Please design the pivot pin for the forked ends of a robot's coupler; 720 are needed yearly.

Measure from the fork's mid-plane. The fork is 47 mm wide with a 26.1 mm gap. Both cheeks have a 10 mm hole, opened at the outside to a 90° countersink 13.44 across. Inside the gap stand two 6000 bearings, 10 mm bore, centred at ±6.5 mm, with a spacer and washers that bring the stack to 26.0 mm.

The pin has to centre in both cheeks and draw them tight on the stack, so that nothing rocks as the load reverses at each stroke. The worst load is 3.7 kN across the pin, when the drive stalls on its stop; ordinary peaks are about a third of that. Fitters must be able to take it out with hand tools. The hall is dry, and no coating may flake onto the goods.

Reversing load rules out a loose pin with a clip. I turn a headed pin from 17-4PH stainless, bought aged to H1025, which needs no coating, and tighten it from the other end.

The shank is 9.98 mm and slides through the bearings by hand. A 45° cone under the 13.44 mm head centres it in one countersink. The pin is 43 mm long, 4 mm short of the far face, and its tip has an M6 thread 13.5 mm deep. A countersunk M6x16 screw centres in the other cheek and closes the 0.1 mm of play. It goes in with thread lock, so the pin can turn with it when it is undone, and a plain round head would give no key a hold. The head therefore has a hexagon socket 4 mm across flats and 2.5 mm deep, for the same size of key as the screw's. A 4.1 mm hole goes 1 mm deeper, for the broach's chips.

In a stall each bearing loads the pin with 1.85 kN, 11.8 mm from the cheek's middle: 22 N m, or about 260 MPa where the thread hollows it. The screw's pull comes on top, 120 MPa at 6 kN, which makes 380 MPa. Soft 303 yields at 190 to 240 MPa, so a pin of it could bend in a stall. 17-4PH aged to H1025 yields at 1000 MPa, 2.6 times the sum; the stall case must still be tested. Ordinary peaks give about 90 MPa of bending.

CAD program (FreeCAD, mm):

```python
"""Coupler pin, of 17-4PH stainless aged to H1025. z = 0 is the outer face of the cheek under its head, 23.5 from the fork's mid-plane; the tip points to -z."""

import math

import FreeCAD as App
import Part
from FreeCAD import Vector

COUPLER_W = 47
LINK_PIN = dict(d=10, head=13.44, screw=6, thread=12, sunk=True)  # its head and its screw's centre it in the coupler's countersinks
LINK_PIN_L = COUPLER_W - 4
HEAD_T = 1.5
SOCKET_AF, SOCKET_DEPTH = 4, 2.5  # a key in the head holds the pin while its screw is undone
PIN_PLAY = 0.02
PITCH = {3: 0.5, 4: 0.7, 5: 0.8, 6: 1, 8: 1.25, 12: 1.75}
Z = Vector(0, 0, 1)


def drilled(shape, point, inward, d, depth):
    return shape.cut(Part.makeCylinder(d / 2, depth, point, inward))


def tapped(shape, point, inward, d, depth):
    """A blind thread, with three pitches of core hole under it."""
    pitch = PITCH[d]
    shape = drilled(shape, point, inward, d, depth)
    return drilled(shape, point, inward, round(d - pitch + 0.01, 1), depth + 3 * pitch)


def turned(profile):
    """Revolves (radius, z) points about z."""
    points = [Vector(r, 0, z) for r, z in profile]
    face = Part.Face(Part.makePolygon(points + points[:1]))
    return face.revolve(Vector(0, 0, 0), Z, 360)


def pin_profile(size, length, play=PIN_PLAY):
    """From the tip; the head bears on z = 0, or in a countersink under it."""
    r, head = (size["d"] - play) / 2, size["head"] / 2
    return [(r - 0.4, -length), (r, 0.4 - length), (r, r - head if size.get("sunk") else 0), (head, 0), (head, HEAD_T)]


size = LINK_PIN
length = LINK_PIN_L

pin = turned([(0, -length), *pin_profile(size, length), (0, HEAD_T)])
pin = tapped(pin, Vector(0, 0, -length), Z, size["screw"], size["thread"] + 1.5)
pin = drilled(pin, Vector(0, 0, HEAD_T), Vector(0, 0, -1), SOCKET_AF + 0.1, SOCKET_DEPTH + 1)  # room for the broach's chips

corner_r = SOCKET_AF / 2 / math.cos(math.pi / 6)
corners = [
    Vector(corner_r * math.cos(k * math.pi / 3), corner_r * math.sin(k * math.pi / 3), HEAD_T)
    for k in range(6)
]
socket = Part.Face(Part.makePolygon(corners + corners[:1])).extrude(Vector(0, 0, -SOCKET_DEPTH))
pin = pin.cut(socket)

result = pin
Part.show(result)
```
